A hollow cast robot arm has a hand hole through which a fitter reaches the motor leads inside. The hole needs a removable lid.

- Hole: 82 mm diameter, in the middle of a flat machined pad of 132 mm diameter.
- The pad may be tapped, up to M6 and 12 mm deep, anywhere in the ring round the hole.
- A rubber gasket 2 mm thick goes between, squeezed to 1.6 mm.
- The lid faces outward and is hosed nightly. No one stands on it and nothing hangs from it.
- Opened a few times a year with an ordinary key.
- The arm is painted and the lid is to match.
- 40 a year.

This is a lid that only has to press a gasket evenly and shed water, so a flat disc does it. I laser-cut it from 3.04 mm S235 sheet and paint it like the arm.

The diameter is 128 mm, which keeps the edge 2 mm inside the pad and gives a sealing ring 23 mm wide round the hole. Three M6 screws on a 106 mm circle hold it. Three points always seat, and there are few to undo. Their 6.6 mm holes leave 7.7 mm to the rim and 8.7 mm to the hand hole, so the gasket closes on both sides of every screw.

The model, in build123d:

```python
"""Round cover."""

from typing import NamedTuple
from build123d import *

def circle_of(count, pcd, z=0, phase=0):
    return [Rot(0, 0, phase + 360 * k / count) * Pos(pcd / 2, 0, z) for k in range(count)]


PITCH = {3: 0.5, 4: 0.7, 5: 0.8, 6: 1, 8: 1.25, 10: 1.5, 12: 1.75, 16: 2, 20: 2.5}
CLEARANCE = {3: 3.4, 4: 4.5, 5: 5.5, 6: 6.6, 8: 9, 10: 11, 12: 13.5, 16: 17.5, 20: 22}
GASKET_GAP = 1.6


class Bolts(NamedTuple):
    """A set of screws. The places lie on the tapped face, with z toward the heads."""

    d: int
    length: float
    grip: float
    places: list

    @property
    def depth(self):
        return self.length - self.grip + 2 * PITCH[self.d]

    def at(self, *frames):
        return self._replace(places=[frame * place for frame in frames for place in self.places])


COVER_T = 3.04
ROUND_COVER_D = 128
ROUND_COVER_BOLTS = Bolts(6, 12, COVER_T + GASKET_GAP, circle_of(3, 106, phase=62))


def disc(d):
    return Face(Wire.make_circle(d / 2))


def rounds(places, d, low, high, mode=Mode.ADD):
    add([at * Solid.make_cylinder(d / 2, high - low, Plane.XY.offset(low)) for at in places], mode=mode)


def holes(places, d, low, high=0):
    rounds(places, d, low, high, Mode.SUBTRACT)


def plate(face, thick, *patterns):
    """A flat piece on z = 0; each pattern is a list of places and their holes' diameter."""
    with BuildPart() as part:
        extrude(face, thick)
        for places, d in patterns:
            holes([Pos(at.position.X, at.position.Y) for at in places], d, 0, thick)
    return part.part


result = plate(disc(ROUND_COVER_D), COVER_T, (ROUND_COVER_BOLTS.places, CLEARANCE[6]))
```
